A pressed steel clutch piston needs its underside sealed against oil at 1.5 MPa and 80 to 120 °C, on a 110 mm drum bore outside and a 37 mm hub inside, over 2.6 mm of travel. The piston is 108.8 mm across and bored 38 mm; with the underside of its flat spring seat as datum, its neck's underside is 10 mm up, and the drum's floor is 1.8 mm down where the piston comes to rest under 1,000 N of spring force, on a flat of radius 27.5 to 33 mm. Oil enters beside the hub and must reach the whole underside at once, lip drag must stay low because little force is left to return the piston at speed, and 300,000 are needed a year.

Two loose seals would need grooves that thin sheet does not offer. I vulcanise one FKM moulding to the piston instead; FKM stands the hot fluid. A 1 mm skin joins both lips, so the rubber is placed in one shot.

Each lip points toward the pressure and stands 0.5 mm into its track when free. It is slender, about 1.1 mm thick at the root and 3 mm long, so it presses lightly until oil spreads it. Behind each lip a heel stops 0.2 mm short of the track and closes most of the gap beside the steel.

Twenty pads, 7 mm across on radius 30.5 mm, stand 0.8 mm proud of the skin and land on the floor. About 690 mm² of them meets the flat, so the springs load them with about 1.5 MPa. About 2.5 mm stays open between neighbours, and oil passes there to the outer part of the piston.

The part in FreeCAD (millimetres):

```python
"""Piston seal. One skin on the piston's back, with an inner and an outer lip and buffer pads."""

import math

import FreeCAD as App
import Part
from FreeCAD import Vector

CYLINDER_R = 57
FLOOR_T = 2  # the drum's floor and cylinder keep the sheet's thickness
BORE_R = CYLINDER_R - FLOOR_T
FLOOR_Z = 11  # the floor rises in a cone, against the oil pressure
PACK_Z = 27
LAND_D = 37
PISTON_T, PISTON_Z, SKIRT_R, PISTON_BORE, NECK_Z = 2, 14.8, BORE_R - 0.6, LAND_D + 1, 10
PISTON_FACE = [(21.6, NECK_Z, 2), (22.8, 0, 4), (37, 0, 4), (47, -8, 5), (SKIRT_R, -1.5, 4), (SKIRT_R, 25, 0)]
RIM_Z, CHAMBER_R = PACK_Z - PISTON_Z, SKIRT_R - PISTON_T
SKIN_T, LIP_BITE, HEEL_GAP = 1, 0.5, 0.2
LIP = [(HEEL_GAP, 0), (-LIP_BITE, -3), (0.3, -3.3), (1.3, 0)]  # heel, tip, end, root: away from the bore, down from the root
OUTER_ROOT_Z = -3.5
HEEL_Z = -0.3
INNER_LIP = [(LAND_D / 2 + away, NECK_Z - SKIN_T + z) for away, z in LIP]
OUTER_LIP = [(BORE_R - away, OUTER_ROOT_Z + z) for away, z in LIP]
PADS, PAD_D, PAD_R = 20, 7, 30.5  # buffers, on which the released piston lands
PAD_Z = FLOOR_Z + FLOOR_T - PISTON_Z


def form(face, inset):
    """The round body that a pressing's face encloses, less inset all over."""
    points = [(10, face[0][1]), *[(r, z) for r, z, _ in face], (10, face[-1][1])]
    points = [Vector(r, 0, z) for r, z in points]
    edges = []
    last = points[0]
    for before, corner, after, (_, _, radius) in zip(points, points[1:], points[2:], face):
        if radius:
            back = (before - corner).normalize()
            ahead = (after - corner).normalize()
            half = back.getAngle(ahead) / 2
            reach = radius / math.tan(half)
            start, end = corner + back * reach, corner + ahead * reach
            middle = corner + (back + ahead).normalize() * (radius / math.sin(half) - radius)
            edges += [Part.LineSegment(last, start).toShape(), Part.Arc(start, middle, end).toShape()]
            last = end
        else:
            edges.append(Part.LineSegment(last, corner).toShape())
            last = corner
    edges.append(Part.LineSegment(last, points[-1]).toShape())
    edges.append(Part.LineSegment(points[-1], points[0]).toShape())
    section = Part.Face(Part.Wire(edges))
    if inset:
        section = section.makeOffset2D(-inset, join=2)  # sharp corners stay sharp
    return section.revolve(Vector(0, 0, 0), Vector(0, 0, 1), 360)


def ring(points):
    """The ring with this section, in radius and height."""
    outline = [Vector(r, 0, z) for r, z in points]
    section = Part.Face(Part.makePolygon(outline + outline[:1]))
    return section.revolve(Vector(0, 0, 0), Vector(0, 0, 1), 360)


bottom = Vector(0, 0, -RIM_Z)
skin = form(PISTON_FACE, -SKIN_T).common(
    Part.makeCylinder(OUTER_LIP[-1][0], 2 * RIM_Z, bottom).cut(Part.makeCylinder(PISTON_BORE / 2, 2 * RIM_Z, bottom))
)

inner_lip = ring([(INNER_LIP[-1][0], NECK_Z), (INNER_LIP[0][0], NECK_Z), *INNER_LIP])
outer_lip = ring(
    [(BORE_R - HEEL_GAP, HEEL_Z), *OUTER_LIP, (CHAMBER_R, OUTER_LIP[-1][1]), (CHAMBER_R, HEEL_Z)]
)

pad = Part.makeCylinder(PAD_D / 2, -PAD_Z, Vector(PAD_R, 0, PAD_Z))
pads = [pad.rotated(Vector(0, 0, 0), Vector(0, 0, 1), 360 / PADS * i) for i in range(PADS)]

result = skin.multiFuse([inner_lip, outer_lip, *pads]).cut(form(PISTON_FACE, 0)).removeSplitter()
Part.show(result)
```
